A pocket video adapter needs the upper half of its case, to match a lower shell 115 x 74 mm at the seam and rise no more than 10 mm above it. In mm from the case's centre at the seam, the board's top is at z -0.9, with screws of 2.2 diameter coming up through it at x -47 and 49, y ±18, to z 5.6; a support stands under it at (-6.5, 0.5), LEDs at x 34.5, 39.5 and 44.5, y -26, shine up into bought 2 x 5 light pipes, a 7.7 x 4 socket stands on it at the +x end, y 0, boots with necks 7.8 square and 1.9 long start at x -56, y ±9, z 1, and the lower shell's side walls have rebates 1.4 deep, y 33.5 to 35.9, over x ±50.3. We make 10,000 a year, to UL 94 V-0, and a thumb may press with 100 N.

The shell is injection-moulded in PC-ABS V0, 1.8 mm thick and crowned to 8.5 mm above the seam. The end walls' outer faces have no draft, so a slide forms each.

Four bosses reach down to the board, so the screws clamp it as they close the case. Each has a 1.8 mm pilot hole 7 mm deep, which leaves room beyond the screw's tip. A hollow pillar meets the board over the lower support. Its ring of 10.8 mm² carries a 100 N thumb directly above at 9 MPa; pressure elsewhere bends the crown.

Sockets with 1.9 mm bores grip the 2 mm light pipes, and 1 mm pinholes above them let the light out. Lips 1 mm thick and 1.2 mm deep drop into the rebates with 0.2 mm to spare outside. A 0.3 mm step along each side makes a shadow line that hides small mismatches at the seam. The socket opening leaves 0.3 mm all round.

CAD program (FreeCAD, mm):

```python
"""Top shell."""

import FreeCAD as App
import Part
from FreeCAD import Vector
from math import atan, copysign, cos, radians, sin, tan

DRAFT = 1
PLAY = 0.1
SQUEEZE = 0.2
BLEND = 0.5
CASE_L, CASE_W, CROWN, BELLY, EDGE_R = 115, 74, 8.5, 6.5, 4.5
RIM, SUNK, REVEAL = 1.2, 1.5, 0.3
WALL, ROOM_W, RIB = 1.8, 69.4, 1
LIP_L, LIP_W, LIP_H = 100, 1, 1.2
PANEL_X = CASE_L / 2 - SUNK
ROOM_X = PANEL_X - WALL
LED_X, LED_Y, LED_PITCH, PINHOLE = 39.5, -26, 5, 1
LEDS = [(LED_X + k * LED_PITCH, LED_Y) for k in (-1, 0, 1)]
PIPE_D = 2
PIPE_TOP = 5.2
COLLET_D = 3.6
COLLET_Z = 2.5
SCREW_X = (-47, 49)
SCREW_Y = 18
SCREWS = [(x, y) for x in SCREW_X for y in (-SCREW_Y, SCREW_Y)]
STAY = (-6.5, 0.5)  # a pillar in each shell carries a squeeze through the board
BOSS_D = 4.6
PILOT = 1.8
PILOT_L = 7
SCREW_HOLE = 2.5
BOARD_T = 1.6
BOARD_Z = -2.5
BOARD_TOP = BOARD_Z + BOARD_T
SOCKET_W, SOCKET_H, SOCKET_PLAY = 7.7, 4, 0.3
BOOT_Y = 9
BOOT_Z = 1
NECK = 7.8
NECK_R = 1
SEAT_LEAD = (0.4, 1.2)


def lens(x, inset=0):
    """The case's section at x: two crowns between round edges."""
    flat, r, ends = CASE_W / 2 - EDGE_R, EDGE_R - inset, []
    for crown in (CROWN, -BELLY):
        angle = 2 * atan((abs(crown) - EDGE_R) / flat)
        ends.append((flat + r * sin(angle), copysign(r * cos(angle), crown)))
    (top_y, top_z), (low_y, low_z) = ends
    top_left, top_right = Vector(x, -top_y, top_z), Vector(x, top_y, top_z)
    low_left, low_right = Vector(x, -low_y, low_z), Vector(x, low_y, low_z)
    arcs = [
        Part.Arc(top_left, Vector(x, 0, CROWN - inset), top_right),
        Part.Arc(top_right, Vector(x, flat + r, 0), low_right),
        Part.Arc(low_right, Vector(x, 0, inset - BELLY), low_left),
        Part.Arc(low_left, Vector(x, -flat - r, 0), top_left),
    ]
    return Part.Face(Part.Wire([arc.toShape() for arc in arcs]))


def case_body(inset=0):
    """The solid case, or a body that lies so far inside its walls."""
    return lens(-CASE_L / 2, inset).extrude(Vector(CASE_L, 0, 0))


def case_room():
    """The room above the seam."""
    corner_r = 2 * BLEND
    x, y = ROOM_X - corner_r, ROOM_W / 2 - corner_r
    centres = Part.makePolygon(
        [Vector(-x, -y, 0), Vector(x, -y, 0), Vector(x, y, 0), Vector(-x, y, 0), Vector(-x, -y, 0)]
    )
    bottom = centres.makeOffset2D(corner_r)
    top = centres.makeOffset2D(corner_r - CROWN * tan(radians(DRAFT))).translated(Vector(0, 0, CROWN))
    room = Part.makeLoft([bottom, top], True, True).common(case_body(WALL))
    edges = [
        e
        for e in room.Edges
        if e.Length > CASE_W / 2
        and abs(e.CenterOfMass.x) > ROOM_X / 2
        and abs(e.CenterOfMass.z) > WALL
    ]
    return room.makeFillet(BLEND, edges)


def opening(x, z, width, height, radius):
    """A bar with round edges that passes through an end wall, from x on."""
    bar = Part.makeBox(WALL + BLEND, width, height, Vector(x, -width / 2, z - height / 2))
    return bar.makeFillet(radius, [e for e in bar.Edges if e.BoundBox.XLength > BLEND])


def case_ends():
    """The sunk end panels, with seats that squeeze the boots' necks and the opening for the socket."""
    seat, (flare, lead) = NECK / 2 - SQUEEZE, SEAT_LEAD
    points = [(seat, -lead), (seat + flare, 0), (seat, lead), (-seat, lead), (-seat - flare, 0), (-seat, -lead)]
    outline = Part.makePolygon([Vector(-PANEL_X, y, z) for y, z in points + points[:1]])
    lead_in = Part.Face(outline).extrude(Vector(WALL + BLEND, 0, 0))  # lead-ins at the seam
    neck = opening(-PANEL_X, BOOT_Z, 2 * seat, 2 * seat, NECK_R).fuse(lead_in)
    socket = opening(
        PANEL_X - WALL - BLEND,
        BOARD_TOP + SOCKET_H / 2,
        SOCKET_W + 2 * SOCKET_PLAY,
        SOCKET_H + 2 * SOCKET_PLAY,
        SOCKET_PLAY,
    )
    return lens(PANEL_X, RIM).extrude(Vector(SUNK, 0, 0)).multiFuse(
        [
            lens(-CASE_L / 2, RIM).extrude(Vector(SUNK, 0, 0)),
            neck.translated(Vector(0, -BOOT_Y, 0)),
            neck.translated(Vector(0, BOOT_Y, 0)),
            socket,
        ]
    )


def drafted_pin(radius, height, base, draft=DRAFT, direction=Vector(0, 0, 1)):
    """A round pin that widens from its base."""
    return Part.makeCone(radius, radius + height * tan(radians(draft)), height, base, direction)


upper_half = Part.makeBox(2 * CASE_L, 2 * CASE_W, 2 * CROWN, Vector(-CASE_L, -CASE_W, 0))
shell = case_body().common(upper_half).cut(case_room()).cut(case_ends())

# the seam's shadow line
for y in (-CASE_W / 2, CASE_W / 2):
    shell = shell.cut(Part.makeBox(CASE_L, 2 * REVEAL, 2 * REVEAL, Vector(-CASE_L / 2, y - REVEAL, -REVEAL)))

# locating lips
for y in (-(ROOM_W + LIP_W) / 2, (ROOM_W + LIP_W) / 2):
    shell = shell.fuse(Part.makeBox(LIP_L, LIP_W, LIP_H, Vector(-LIP_L / 2, y - LIP_W / 2, -LIP_H)))

# screw bosses and pillar
mid_wall = case_body(WALL / 2)
bosses = [
    drafted_pin(BOSS_D / 2, CROWN - BOARD_TOP, Vector(x, y, BOARD_TOP)).common(mid_wall)
    for x, y in SCREWS + [STAY]
]
shell = shell.multiFuse(bosses)

# The edges where the bosses meet the shell
boss_x, boss_y = max(SCREW_X) + BOSS_D / 2, SCREW_Y + BOSS_D / 2
roots = App.BoundBox(-boss_x, -boss_y, CROWN / 2, boss_x, boss_y, CROWN)
shell = shell.makeFillet(BLEND, [e for e in shell.Edges if roots.isInside(e.CenterOfMass)])

for x, y in SCREWS:
    boss_end = Vector(x, y, BOARD_TOP)
    pilot = Part.makeCylinder(PILOT / 2, PILOT_L, boss_end)
    countersink = Part.makeCone(SCREW_HOLE / 2, 0, SCREW_HOLE / 2 / tan(radians(60 / 2)), boss_end)
    shell = shell.cut(pilot.fuse(countersink))

# sockets for the light pipes
collets = [drafted_pin(COLLET_D / 2, CROWN, Vector(x, y, COLLET_Z)).common(mid_wall) for x, y in LEDS]
shell = shell.multiFuse(collets)
for x, y in LEDS:
    shell = shell.cut(Part.makeCylinder((PIPE_D - PLAY) / 2, PIPE_TOP, Vector(x, y, 0)))

shell = shell.cut(
    drafted_pin(BOSS_D / 2 - RIB, CROWN, Vector(STAY[0], STAY[1], CROWN - WALL), DRAFT / 2, Vector(0, 0, -1))
)
for x, y in LEDS:
    shell = shell.cut(Part.makeCylinder(PINHOLE / 2, CROWN, Vector(x, y, 0)))

result = shell.removeSplitter()
Part.show(result)
```
